This is the front cover of a robot hand's palm, and grasped objects press on it. Coordinates are (x, z) in mm from the centre of the base face, with y toward the back.

- It meets a metal frame at y = 12.5. M2.5 screws come from behind at (-34, 78), (32.5, 70.5), (45.5, 45) and (37.5, 21). The last misses the frame; there the back cover meets this one at y = 12.5.
- Four gear housings offer flat fronts at y = -3, free for support round (-31, 96), (-8, 100), (15, 96) and (38, 87).
- Circuit boards fill x = -3 to 41, z = 43 to 63, forward to about y = -8 with their plugs.
- The thumb turns about an upright axis at x = -19, y = -5.5 and needs the front open left of x = -5, from z = 14 to about 65. Its cable comes down that axis.
- The four fingers' knuckles swing in the top, and need it open from x = -42.4 to 54.8 behind y = -6.2.
- The base is 9 mm high and lies under this part; what rises from it needs the floor open from x = -34.8 to 34.8 behind y = -17.
- A rubber pad, 86 × 85 mm, is bonded to the front.
- 250 N presses on the pad near (8, 88).
- The palm may be 125 mm wide.
- Dry rooms; 100 a year.

A hundred a year don't pay for a large mould, and this shape has posts, ribs and a notch in many directions. Sintered PA12 makes it in one piece without draft.

The 250 N must not rest on the front wall alone. Ten columns pass it on: three 7 mm screw bosses and two 5 mm posts to the frame, four 4 mm rests to the gear housings, and a fourth boss to the back cover. The rest at (-8, 100) stands in the knuckles' slot, and the one at (15, 96) reaches 0.4 mm into it, so the slot is opened before the columns are put in. Cut after them, it would take the first off at y = -6.2, 3.2 mm short of its housing, and only nine would bear. Both rests keep 2.6 mm from the knuckles as they swing. Even if one of the thin rests took everything, it would see 250/12.6 = 20 MPa. Ribs 1.8 mm thick run from column to column behind the pad and pass in front of the boards.

The side walls are 1.8 mm and the front 3 mm. The pad sits in a recess 1.2 mm deep, with 0.25 mm round it for glue and tolerance, so its bonded edge is shielded from passing objects. On the right the front rounds away, so from about z = 25 to 80 the outline keeps 12 mm from the shell's side, which leaves a shoulder of 0.6 mm. With an outline up to 3.4 mm wider there, the recess would run out from about z = 33 to 58, and the pad's edge would be bare and up to 0.3 mm off the shell. The pad's designer is asked to draw the pad in to the same outline, PAD_OUTLINE below; it stays 86 × 85 mm. A wall round the thumb's opening closes it off from the boards and stands on the frame too. Brass inserts take the screws, as threads in nylon would wear.

The part in build123d (millimetres):

```python
"""Palm shell."""

import math
from functools import cache
from types import SimpleNamespace as Sizes
from build123d import *

VOLTS, HEAD_EFFICIENCY, IDLE_AMPS = 24, 0.73, 0.02  # of the gear motors, whose planetary heads have three stages
END_PLAY, WASHER_T, GLAND_PITCH, NOSE_GAP = 0.005, 0.5, 0.5, 0.1  # the gland is screwed in until the worm has this play at each end
SHOULDER_PLAY = 0.02
FORK_PLAY = 0.05
HUB_PROUD = 0.05
FOOT_TOP = -0.9
SHELF_L = 11.2
SENSOR_WALL = 0.6
DRIVER_SETBACK = 0.35
DRIVER_BUS_AT = (1.3, 14.3)


def module_sizes(**given):
    """A module's own sizes, with those that follow from them."""
    s = Sizes(**given)
    s.centres = (s.m * s.teeth + s.worm_d) / 2
    s.lead = math.pi * s.m
    s.lead_angle = math.degrees(math.atan(s.m / s.worm_d))
    s.motor_rpm = s.speed * s.teeth / 6
    s.motor_torque = HEAD_EFFICIENCY * (s.motor_amps - IDLE_AMPS) * VOLTS / math.radians(s.speed * s.teeth)
    s.hub = s.half + s.flange_t + HUB_PROUD
    s.bearing_l = s.half + s.flange_t - s.shoulder - SHOULDER_PLAY
    s.gap = s.hub + FORK_PLAY
    s.fork = s.hub + s.cheek_t
    s.floor = s.worm_end + END_PLAY + WASHER_T
    s.bush_l = s.floor - s.bush_start
    s.tail = s.worm_end + WASHER_T + s.tail_wall
    s.gland_d = s.bore + GLAND_PITCH
    s.nose_l = s.face - s.gland_end - NOSE_GAP
    s.pin_at = (s.centres - s.nose_d / 2, s.face - s.nose_l / 2)
    s.crown = s.centres + s.motor_d / 2
    s.foot_y = FOOT_TOP - s.foot_h / 2
    s.sole = FOOT_TOP - s.foot_h
    s.sensor_z = s.bearing_d / 2 + SENSOR_WALL
    s.driver_z = s.sensor_z + DRIVER_SETBACK
    s.shelf = s.driver_z + SHELF_L
    s.bus_z = s.driver_z + DRIVER_BUS_AT[1]
    return s


MEDIUM = module_sizes(
    name="Medium", m=0.3, teeth=40, worm_d=3.3, crest_d=4.5, crest_end=2.2, thread_end=2.7, turns=6,
    rated=2, peak=2.4, speed=90, motor_d=10, motor_l=22, head_l=10, motor_g=11, motor_amps=0.85,
    nose_d=8, face=9.6, drive_af=2, bore=5.5, journal=3.6, worm_end=5.5, tail_wall=1.2, bush_start=4.1, washer=(2.4, 3.4), gland_end=7.4, gland_thread=2.4, gland_key=2.5,
    half=6, bearing_bore=7.5, bearing_d=12.8, flange_d=13.8, flange_t=0.5, shoulder=3.2, shoulder_d=9,
    wheel_w=3.6, magnet_d=12, magnet_t=1.2, pin_af=5, pin_fit=0.015, relief_d=5.9, ring_r=7.4, barrel_r=4,
    foot_h=4, foot_holes=(9.8, 15), screw=2, screw_l=16, screw_seat=7.5,
    cheek_t=1.8, cheek_r=5, frame_start=7.2, floor_t=0.8)
FINGERS = ("index", "middle", "ring", "little")
INDEX_X, FINGER_PITCH, FINGER_Y = -30, 24, 1
ROOT_Z = (124.5, 128.5, 124.5, 115)
SWING_SLANT = (35, 30, 22, 20)  # of the swing motors in the palm
THUMB_X = -19
THUMB_Y = -5.5
KNUCKLE_L = 19
KNUCKLE_OFFSET = 2
SEAM = 0.1
FULLNESS = 0.62
PALM_ROWS = ((9, -43.5, 41.5, -25, 25, 17, 15, 12), (18, -45, 46.5, -24.1, 25, 17, 15, 12), (32, -47, 52, -22.7, 24.5, 17, 15, 11.5),
             (48, -46.5, 57, -21.1, 23.5, 17, 15, 10.5), (68, -46, 61, -19.1, 22, 17, 14.5, 9), (88, -46.5, 62.7, -17.1, 20.5, 16, 14, 7.5),
             (103, -47.8, 63, -15.6, 19.6, 16, 13, 6.8), (119, -48, 63, -14, 19, 16, 12, 6.4))
PALM_TOP = ((-52, 112.6), (-39, 113.6), (-21, 116.3), (6, 116.6), (28, 113), (51, 106.3), (66, 102.6))
PALM_WALL, PALM_FRONT_WALL, PALM_SPLIT = 1.8, 3, 12
PALM_SLOPE = 13  # the top falls toward the front, so that the fingers close over it
PALM_SLOT, PALM_FLOOR_OPENING = (-42.4, 54.8, -6.2, 15.8), (-34.8, 34.8, -17, 21.5, 4)
THUMB_NOTCH = ((-50, 70.5), (-32, 65.5), (-21, 58.5), (-12, 51), (-6.7, 42.5), (-4.5, 30))
THUMB_NOTCH_LIP, THUMB_NOTCH_FLOOR, THUMB_NOTCH_STEP = 14, 11.5, -27
THUMB_BAY, THUMB_BAY_FOOT, THUMB_CABLE_SLOT = (-4.8, 69.9), 23, 3  # inner corner of the wall round the thumb root
THUMB_RELIEF_END = -33
PAD_OUTLINE = ((-33.5, 96), (-28, 102.5), (-17, 106), (0, 106.8), (20, 104.4), (35, 99.5), (44.5, 93), (49.7, 82), (49.2, 70), (45.8, 52),
               (41.2, 36), (36.5, 26), (29, 21.8), (19, 21.4), (11.5, 25), (6.5, 32), (2.3, 43), (-2.4, 52.6), (-8.5, 58.3), (-19, 64),
               (-30, 70.5), (-35.5, 82))  # its right side keeps 12 from the shell's, where the front has hardly begun to round away
PAD_SUNK = 1.2
PAD_PLAY = 0.25
PALM_POSTS, PALM_POST_D, PALM_REST_AT, PALM_REST_D, PALM_RIB_T, PALM_RIB_H = ((8, 75.5), (25.5, 30)), 5, (6.4, 7.2), 4, 1.8, 5.5  # behind the pad
SHELL_SCREWS = ((-34, 78), (32.5, 70.5), (45.5, 45), (37.5, 21))  # the last is beside the frame
SHELL_BOSS_D = 7
INSERT_D = 3.5
INSERT_L = 4
FRAME_PADS = FINGER_Y + KNUCKLE_OFFSET + MEDIUM.half
FRAME_FACE = 12.5
FRAME_BACK = 16.5
BASE_H = 9
BOARD_AT = (19, 53)


def belt(*circles):
    """The face inside a belt that runs counter-clockwise round circles (u, v, radius); a negative radius is an inside corner, 0 a sharp one."""
    runs = []
    for (u0, v0, r0), (u1, v1, r1) in zip(circles, circles[1:] + circles[:1]):
        heading = math.atan2(v1 - v0, u1 - u0) - math.asin((r1 - r0) / math.hypot(u1 - u0, v1 - v0))
        way, out = Vector(math.cos(heading), math.sin(heading)), Vector(math.sin(heading), -math.cos(heading))
        runs.append((Vector(u0, v0) + out * r0, Vector(u1, v1) + out * r1, way))
    edges = []
    for (start, end, way), (following, _, _) in zip(runs, runs[1:] + runs[:1]):
        edges.append(Edge.make_line(start, end))
        if (following - end).length > 1e-6:
            edges.append(Edge.make_tangent_arc(end, way, following))
    return Face(Wire(edges))


def panel(u0, u1, v0, v1, r=0):
    """A rectangle by its sides, with corners of radius r."""
    return belt((u0 + r, v0 + r, r), (u1 - r, v0 + r, r), (u1 - r, v1 - r, r), (u0 + r, v1 - r, r))


def across(face, x0=-40, x1=40):
    """Extrudes a side view (y, z) from x0 to x1."""
    return Solid.extrude(face.moved(Plane.YZ.offset(x0).location), (x1 - x0, 0, 0))


def through(face, y0=-40, y1=40):
    """Extrudes a front view (x, z) from y0 to y1."""
    return Solid.extrude(face.moved(Plane.XZ.offset(-y0).location), (0, y1 - y0, 0))


def section(z, x0, x1, y0, y1, across_x, low, high):
    """A skin's outline at z: four flats, joined by corners that are across_x wide, and low or high deep."""
    corners = (((x1, y0), (-across_x, 0), (0, low)), ((x1, y1), (0, -high), (-across_x, 0)), ((x0, y1), (across_x, 0), (0, -high)), ((x0, y0), (0, low), (across_x, 0)))
    poles = [[Vector(*c, z) + Vector(leg) * share for leg, share in ((a, 1), (a, 1 - FULLNESS), (b, 1 - FULLNESS), (b, 1))] for c, a, b in corners]
    return Wire([edge for p, q in zip(poles, poles[1:] + poles[:1]) for edge in (Edge.make_bezier(*p), Edge.make_line(p[-1], q[0]))])


def evened(rows, count=16):
    """Rows at even steps, on curves that pass through the given ones and never overshoot them."""
    steps = [math.hypot(b[0] - a[0], max(abs(v - u) for u, v in zip(a[1:5], b[1:5]))) for a, b in zip(rows, rows[1:])]
    rates = [[(v - u) / h for u, v in zip(a, b)] for a, b, h in zip(rows, rows[1:], steps)]
    slopes = [rates[0], *([2 * p * q / (p + q) if p * q > 0 else 0 for p, q in zip(a, b)] for a, b in zip(rates, rates[1:])), rates[-1]]
    out = []
    for i in range(count):
        run, k = i * sum(steps) / (count - 1), 0
        while k < len(steps) - 1 and run > steps[k]:
            run, k = run - steps[k], k + 1
        t, h = run / steps[k], steps[k]
        out.append([(1 + 2 * t) * (1 - t) ** 2 * a + t * (1 - t) ** 2 * h * p + t * t * (3 - 2 * t) * b + t * t * (t - 1) * h * q
                    for a, b, p, q in zip(rows[k], rows[k + 1], slopes[k], slopes[k + 1])])
    return out


@cache
def skin(rows, wall=0, front=0):
    """The smooth solid through rows, or with a wall the room inside it; front is a thicker wall toward -y."""
    inset = [(z, x0 + wall, x1 - wall, y0 + (front or wall), y1 - wall, a - wall, b - wall, c - wall) for z, x0, x1, y0, y1, a, b, c in rows]
    return Solid.make_loft([section(*row) for row in evened(inset)])


def smooth(points):
    """The face inside a closed curve through points."""
    return Face(Wire([Edge.make_spline([Vector(p) for p in points], periodic=True)]))


def turned(*points):
    """A half section (radius, z), ready to revolve about z."""
    return Face(Wire.make_polygon([(r, 0, z) for r, z in points]))


def stepped_hole(*steps):
    """The room of a hole along z, from (diameter, z from, z to) of each of its steps."""
    return Solid.revolve(turned((0, steps[0][1]), *((d / 2, z) for d, z0, z1 in steps for z in (z0, z1)), (0, steps[-1][2])), 360, Axis.Z)


def along_y(x, z):
    return Pos(x, 0, z) * Rot(-90, 0, 0)


def below_knuckles(drop=0):
    """Under the arch of the palm's top, which is level behind the seam and falls in front of it."""
    arch = Edge.make_spline([Vector(x, PALM_SPLIT, z - drop) for x, z in reversed(PALM_TOP)])
    left, right = arch.position_at(1), arch.position_at(0)
    face = Face(Wire([arch, *Wire.make_polygon([left, (left.X, PALM_SPLIT, 0), (right.X, PALM_SPLIT, 0), right], close=False).edges()]))
    return Solid.extrude(face, (0, 50, 0)) + Solid.extrude(face, Vector(0, -1, -math.tan(math.radians(PALM_SLOPE))) * 50)


@cache
def palm_room():
    with BuildPart() as room:
        add(skin(PALM_ROWS, PALM_WALL, PALM_FRONT_WALL))
        add(below_knuckles(PALM_WALL), mode=Mode.INTERSECT)
        add(across(panel(-40, 40, 0, BASE_H + PALM_WALL), -70, 70), mode=Mode.SUBTRACT)
    return room.part


def palm_openings():
    """The slot for the four knuckles, and the opening over the base."""
    left, right, front, back = PALM_SLOT
    return [Solid.extrude(panel(left, right, front, back, 2).moved(Pos(0, 0, 98)), (0, 0, 30)),
            Solid.extrude(panel(*PALM_FLOOR_OPENING), (0, 0, BASE_H + PALM_WALL + SEAM))]


def pad_place():
    """The pad's bed, in the palm's leaning front; its x and y are the palm's x and z."""
    (z0, _, _, y0, *_), (z1, _, _, y1, *_) = PALM_ROWS[0], PALM_ROWS[-1]
    lean = (y1 - y0) / (z1 - z0)
    return Pos(0, y0 - lean * z0 + PAD_SUNK, 0) * Rot(90 - math.degrees(math.atan(lean)), 0, 0)


def pad_outline(grow=0):
    curve = smooth(PAD_OUTLINE[::-1]).edge()
    steps = [k / 60 for k in range(60)]
    return smooth([curve.position_at(t) + curve.tangent_at(t).cross(Vector(0, 0, grow)) for t in steps])


def thumb_notch():
    arch = Edge.make_spline([Vector(p) for p in reversed(THUMB_NOTCH)], [Vector(0, 1), Vector(-1, 0.2)])
    (left, top), (right, side) = THUMB_NOTCH[0], THUMB_NOTCH[-1]
    corners = [(left, top), (left, THUMB_NOTCH_FLOOR), (THUMB_NOTCH_STEP - 3, THUMB_NOTCH_FLOOR), (THUMB_NOTCH_STEP, THUMB_NOTCH_LIP), (right - 2, THUMB_NOTCH_LIP), (right, THUMB_NOTCH_LIP + 2), (right, side)]
    return Face(Wire([arch, *Wire.make_polygon(corners, close=False).edges()]))


def palm_rests():
    """Where the palm's front stands on the swing modules' housings."""
    return [((p := (swing_seat(i) * Pos(0, *PALM_REST_AT)).position).X, p.Z) for i in range(len(FINGERS))]


def palm_columns():
    """(place, diameter, end) of all that the palm's front stands on: the screws' bosses, the posts and the rests."""
    return [*((at, SHELL_BOSS_D, FRAME_FACE) for at in SHELL_SCREWS), *((at, PALM_POST_D, FRAME_FACE) for at in PALM_POSTS),
            *((at, PALM_REST_D, FRAME_PADS - 2 * MEDIUM.half) for at in palm_rests())]


def palm_ribs():
    """They run behind the pad from column to column, and to the wall of the thumb's bay."""
    (left, right, low, _), (upper, lower), (index, middle, ring, little) = SHELL_SCREWS, PALM_POSTS, palm_rests()
    x, z = (edge + PALM_WALL / 2 for edge in THUMB_BAY)
    runs = ((left, index, middle, ring, little, right, low, lower, (x, low[1])), (index, (THUMB_X, z), middle, upper, ring, right, upper, lower), (right, (x, BOARD_AT[1])))
    depth = PALM_FRONT_WALL - PAD_SUNK + PALM_RIB_H
    return [Solid.extrude(belt((*a, PALM_RIB_T / 2), (*b, PALM_RIB_T / 2)), (0, 0, -depth)).moved(pad_place()) for run in runs for a, b in zip(run, run[1:])]


def bay_wall(left):
    """It closes the thumb's bay off from the boards, and stands on the frame."""
    x, z = THUMB_BAY
    return belt((x, THUMB_BAY_FOOT, 0), (x + PALM_WALL, THUMB_BAY_FOOT, 0), (x - 3, z - 3, 3 + PALM_WALL), (left, z + PALM_WALL, 0), (left, z, 0), (x - 3, z - 3, -3))


def swing_seat(i):
    """The frame of finger i's swing module: its output along -y, its motor slanting down toward the little finger."""
    return Pos(INDEX_X + i * FINGER_PITCH, FINGER_Y + KNUCKLE_OFFSET, ROOT_Z[i] - KNUCKLE_L) * Rot(0, 180 - SWING_SLANT[i], 0) * Rot(0, 0, -90)


with BuildPart() as shell:
    add(skin(PALM_ROWS))
    add(below_knuckles(), mode=Mode.INTERSECT)
    with BuildPart(mode=Mode.SUBTRACT):
        add(palm_room())
        add(through(bay_wall(-60)), mode=Mode.SUBTRACT)
        add(palm_ribs(), mode=Mode.SUBTRACT)
        add(palm_openings())  # before the columns, since two of the rests stand in the knuckles' slot
        add([stepped_hole((d, -40, end)).moved(along_y(*at)) for at, d, end in palm_columns()], mode=Mode.SUBTRACT)
    add(through(panel(-70, 70, 0, 130), PALM_SPLIT), mode=Mode.SUBTRACT)
    add([stepped_hole((d, PALM_SPLIT, end)).moved(along_y(*at)) for at, d, end in palm_columns() if end > PALM_SPLIT])
    add(through(bay_wall(THUMB_RELIEF_END), PALM_SPLIT, FRAME_FACE))
    add(through(thumb_notch()), mode=Mode.SUBTRACT)
    r = THUMB_CABLE_SLOT / 2
    extrude(belt((THUMB_X, THUMB_Y, r), (THUMB_X, FRAME_BACK, r)).moved(Pos(0, 0, THUMB_BAY[1] - 1)), PALM_WALL + 2, mode=Mode.SUBTRACT)
    with Locations(*(along_y(*at) for at in SHELL_SCREWS)):
        add(stepped_hole((INSERT_D, FRAME_FACE - INSERT_L - 2, FRAME_FACE)), mode=Mode.SUBTRACT)
    extrude(pad_outline(PAD_PLAY).moved(pad_place()), 5, mode=Mode.SUBTRACT)

result = shell.part
```
